The quadcopter stands on its four motor legs, and each needs a foot to land on. A leg ends in a flat face 10.6 mm across. In its middle is a socket of 3.9 mm bore, opened out to 4.5 mm at the mouth. The socket's wall is 3.6 mm deep; beyond it the leg is hollow. The motor's leads turn 7.4 mm above the end face, so keep below 6.5 there.

In a hard landing one foot may take 40 N straight up. It should soften the blow, not slide on a table, and stay in when the machine is dragged through grass. Assembly is by hand, and 400,000 a year should go in without glue or tools. Temperatures run from 0 to 40 °C.

A soft moulding in TPE does the cushioning, the grip and the fastening in one piece.

The pad is 6.6 mm across and 3.3 mm high, with its lower edge eased. Its shoulder bears on the leg's end face, so a landing goes into the leg there and not through the stem. At 40 N the sole, 5.6 mm across, sees 1.6 MPa; the pad squashes, which is its job.

The stem is 4 mm in a 3.9 mm bore, a light squeeze. Above the socket it swells to a barb of 4.6 mm with a tapered tip, which ends 4.8 mm above the leg's face and so stays clear of the leads. A 1.6 mm hole runs down the stem from the top. It lets the barb fold inward as it is pushed through, and it stops 2.4 mm above the ground, so the sole is closed. The barb is soft enough to strip out of a plain two-part mould.

CAD program (CadQuery, mm):

```python
"""Foot. The sole stands on z = 0, the ground; the leg's end face lies at z = LEG_Z, and the stem points up."""

import math
import cadquery as cq

FINE_DRAFT = math.tan(math.radians(0.6))  # the hole down the stem
LEG_Z = 3.3
FOOT_D, FOOT_STEM_D, FOOT_STEM_H = 6.6, 4, 3.6


def turned(*levels):
    """A round solid through (height, radius)."""
    outline = [(0, levels[0][0]), *[(r, z) for z, r in levels], (0, levels[-1][0])]
    return cq.Workplane("XZ").polyline(outline).close().revolve(360, (0, 0, 0), (0, 1, 0))


def peg(d, z0, z1, draft=FINE_DRAFT):
    """A boss or core pin, d across at its tip z0, that widens toward its root z1."""
    return turned((z0, d / 2), (z1, d / 2 + abs(z1 - z0) * draft))


top = LEG_Z + FOOT_STEM_H
foot = turned(
    (0, FOOT_D / 2 - 0.5),
    (0.4, FOOT_D / 2 - 0.1),
    (LEG_Z, FOOT_D / 2),
    (LEG_Z, FOOT_STEM_D / 2),
    (top, FOOT_STEM_D / 2),
    (top, FOOT_STEM_D / 2 + 0.3),
    (top + 0.3, FOOT_STEM_D / 2 + 0.3),
    (top + 1.2, FOOT_STEM_D / 2 - 0.3),
).cut(peg(1.6, 2.4, top + 1.2))

result = foot
```
